Core of a scrubbing roller for a pool robot, 12,000 a year. It carries a soft finned sleeve, made for a core 50 across and 240 long, and is carried by a PVC hub at each end.

From either end:
- the hub's spigot is 43.3 across and 12 long, and is cemented in;
- the sleeve is held by six 3.5 × 9.5 tapping screws in one line, at 20, 57.5, 95, 145, 182.5 and 220.

The roller turns at about 77 rpm and can jam at 2.2 N m. The robot may also be stood on its end, which puts about 120 N on each core. The inside floods. Sleeves are changed several times in the core's life, so the screws must hold again each time.

A 50 mm core is a standard pressure-pipe size, so it is sawn from PVC pipe, 50 × 3.7, and needs no mould. PVC also cements to the PVC hubs.

- **Strength:** 120 N in the middle of 240 gives 120 × 240 / 4 = 7,200 N mm. Over a section modulus of 5,800 mm³ that is 1.2 MPa. The wall is there for the screws, not for bending.
- **Hub seats:** pipe bore varies from batch to batch, so both ends are bored to 43.4 for a depth of 13. That gives the 43.3 spigot an even cement gap and leaves a 3.3 wall.
- **Screw holes:** six 2.7 pilots, drilled through one side only. They lie evenly about the middle, so the tube can go in either way round.

Saw, lathe and a drilling jig make the whole part.

The model, in build123d:

```python
"""Roller tube. It lies along z from 3 to 243, so a place measured from its end is 3 more in z."""

import math
from build123d import *

FLOOR_PLANE = Plane.XY
SIDE_PLANE = Plane.XZ
TUBE_D, TUBE_WALL = 50, 3.7  # pipe to EN 1452
TUBE_BORE, TUBE_BORED = 43.4, 13  # at each end, wider than any such pipe's own bore
TUBE_IN, TUBE_OUT = 3, 243
FIN_PITCH = 12.5
TONGUES = 6
TONGUE_FINS = 3
FIN_ROWS = TONGUES * TONGUE_FINS
FIRST_FIN = (TUBE_IN + TUBE_OUT - (FIN_ROWS - 1) * FIN_PITCH) / 2
SLEEVE_SCREWS = [FIRST_FIN + (TONGUE_FINS * k + 0.5 + (k >= TONGUES / 2)) * FIN_PITCH for k in range(TONGUES)]  # one in each of the tongues along the sleeve's seam
SLEEVE_PILOT = 2.7


def slope(degrees):
    return math.tan(math.radians(degrees))


def peg(d, start, end, draft=0.0, at=(0, 0), plane=FLOOR_PLANE):
    """A round boss or pin, d across at its end and wider by draft toward its start."""
    foot = Plane(plane.from_local_coords((*at, start)), plane.x_dir, plane.z_dir * math.copysign(1, end - start))
    length = abs(end - start)
    return Solid.make_cone(d / 2 + length * slope(draft), d / 2, length, foot) if draft else Solid.make_cylinder(d / 2, length, foot)


with BuildPart() as tube:
    with BuildSketch(Plane.XY.offset(TUBE_IN)):
        Circle(TUBE_D / 2)
        Circle(TUBE_D / 2 - TUBE_WALL, mode=Mode.SUBTRACT)
    extrude(amount=TUBE_OUT - TUBE_IN)
    add([peg(TUBE_BORE, end, end + way * TUBE_BORED) for end, way in ((TUBE_IN, 1), (TUBE_OUT, -1))], mode=Mode.SUBTRACT)
    add([peg(SLEEVE_PILOT, 0, -TUBE_D, 0, (0, z), SIDE_PLANE) for z in SLEEVE_SCREWS], mode=Mode.SUBTRACT)

result = tube.part
```
